Background: the front of a small quadcopter's frame is two plates held apart by a pair of posts, which take knocks whenever the craft lands on its nose or its back.

Requirements for one post:
- It holds the plates 22 mm apart, face to face.
- From above, an M3 screw comes through the upper plate and reaches 6 mm into the post. From below, another reaches 4.6 mm in.
- A camera side plate stands 3.0 mm from the post's axis over much of its height.
- The plates' holes are 3.2 mm, and the upper plate is a laminate that must not be dented by a sharp edge.
- The craft has a strict mass limit, so grams count.
- 4,000 posts a year.

With 3.0 mm from axis to neighbour, the post can't exceed 6 mm in diameter. I make the ends 5.6 mm, which clears the camera plate by 0.2 mm and leaves 1.3 mm of wall round most of the M3 thread.

Between the ends nothing needs that width, so the post narrows to 4.6 mm after 4.5 mm, over a 1 mm taper. It is a plain round shape for a bar lathe. 6061-T6 turns cleanly and weighs a third of steel.

Each end is threaded 7 mm deep, which takes the 6 mm screw without bottoming. The drill goes 8.5 mm deep to give the tap room, and 5 mm stays solid in the middle. A 0.3 mm chamfer at each end keeps the edge from cutting into the laminate. Both ends are alike, so the post can't be fitted upside down.

CAD program (build123d, mm):

```python
"""Standoff."""

from build123d import *

STANDOFF_D, STANDOFF_L, STANDOFF_TAP = 4.6, 22, 7
STANDOFF_END_D, STANDOFF_END_L, STANDOFF_TAPER, STANDOFF_LEAD = 5.6, 4.5, 1, 0.3
REAR_BEAD = 1.5
M3 = 3
UP = (Align.CENTER, Align.CENTER, Align.MIN)


def turned(profile):
    """The half section (radius, z) of a round piece, as a sketch to revolve."""
    with BuildSketch(Plane.XZ) as section:
        Polygon(*profile, align=None)
    return section.sketch


def standoff_side(neck=0):
    """Thick ends and a waist; with a neck, the upper end is a short bead under it."""
    thick, thin, lead = STANDOFF_END_D, STANDOFF_D, STANDOFF_LEAD
    foot = [(thick - 2 * lead, 0), (thick, lead), (thick, STANDOFF_END_L), (thin, STANDOFF_END_L + STANDOFF_TAPER)]
    if not neck:
        return foot + [(d, STANDOFF_L - z) for d, z in reversed(foot)]
    shoulder = STANDOFF_L - neck
    return foot + [(thin, shoulder - REAR_BEAD - STANDOFF_TAPER), (thick, shoulder - REAR_BEAD), (thick, shoulder), (thin, shoulder), (thin, STANDOFF_L - lead), (thin - 2 * lead, STANDOFF_L)]


side = standoff_side()
thread = M3
depth = STANDOFF_TAP
pitch = 0.5

length = side[-1][1]
section = turned([(0, 0), *((d / 2, z) for d, z in side), (0, length)])
with BuildPart() as post:
    revolve(section, Axis.Z)
    for face in (Plane.XY, Plane((0, 0, length), z_dir=(0, 0, -1))):
        with Locations(face):
            Cylinder(thread / 2, depth, align=UP, mode=Mode.SUBTRACT)
            Cylinder((thread - pitch) / 2, depth + 3 * pitch, align=UP, mode=Mode.SUBTRACT)

result = post.part
```
